- Job: when an indoor robot on small casters meets a door sill of up to 20 mm, this piece meets it first and lifts that end.
- It hangs under a steel plate 8 mm thick, whose underside is 33 mm above the floor. The plate has two M4 threads, 44 mm either side of the skid's centre along the direction of travel.
- The casters stand to left and right. Their swing begins about 72 mm from the centre line.
- A fixed tray begins 56 mm from the centre, toward the robot's middle.
- On a 20 mm sill the casters may have at most 7 mm left to climb. On a flat floor the skid must stay at least 5 mm clear.
- Load: up to 450 N upright, while sliding over a metal or wooden edge in either direction.
- Indoors, with some disinfectant on the floor.
- 1,000 a year.

The skid has to slide under load, so it is acetal, laser-cut from 15 mm plate. Its outline is a shallow V, 106 mm long, which leaves 3 mm to the tray. The ends stand 23 mm above the floor, so a 20 mm sill always meets the flank and not the end face. The flank falls 18 mm over 53 mm, about 19 degrees.

A 20 mm radius rounds the tip, which then sits about 6 mm above the floor. A 20 mm sill lifts the robot 14 mm and leaves 6 mm to the casters. Both flanks are alike, since sills are crossed both ways.

The two screws go in from below. Their 8 mm counterbores stop 6 mm under the top, so a 4 mm high head stays inside the slanted flank and can't catch the sill. That leaves 3.5 mm of wall on each side of the bore.

The model, in FreeCAD:

```python
"""Sill skid. A sill's edge slides down its 19 degree flank and lifts that end of the robot, so that the casters climb only the last 6 mm. Its top is y = 0."""

import math

import FreeCAD as App
import Part
from FreeCAD import Vector

clear = {3: 3.4, 4: 4.5, 5: 5.5, 6: 6.6}  # ISO 273 clearance holes
floor_z = 33
skid_l, skid_t, skid_z, skid_end_z, skid_r, skid_screw_x, skid_seat, skid_bore_d = 106, 15, 5, 23, 20, 44, 6, 8  # between the casters of each pair


def holes(shape, points, d, y0, y1):
    return shape.cut([Part.makeCylinder(d / 2, y0 - y1, Vector(x, y0, z), Vector(0, -1, 0)) for x, z in points])


skid_holes = [(-skid_screw_x, skid_t / 2), (skid_screw_x, skid_t / 2)]

half, end = skid_l / 2, skid_end_z - floor_z
tip = skid_z - floor_z
slope = math.atan2(end - tip, half)

# The rounded tip is tangent to both flanks
centre_y = tip + skid_r / math.cos(slope)
tangent_x = skid_r * math.sin(slope)
tangent_y = centre_y - skid_r * math.cos(slope)
left, right = Vector(-tangent_x, tangent_y, 0), Vector(tangent_x, tangent_y, 0)

sides = Part.makePolygon([right, Vector(half, end, 0), Vector(half, 0, 0), Vector(-half, 0, 0), Vector(-half, end, 0), left])
arc = Part.Arc(left, Vector(0, centre_y - skid_r, 0), right).toShape()
outline = Part.Wire(sides.Edges + [arc])

part = Part.Face(outline).extrude(Vector(0, 0, skid_t))
part = holes(part, skid_holes, clear[4], 0, -skid_seat)
part = holes(part, skid_holes, skid_bore_d, -skid_seat, -floor_z)

result = part
Part.show(result)
```
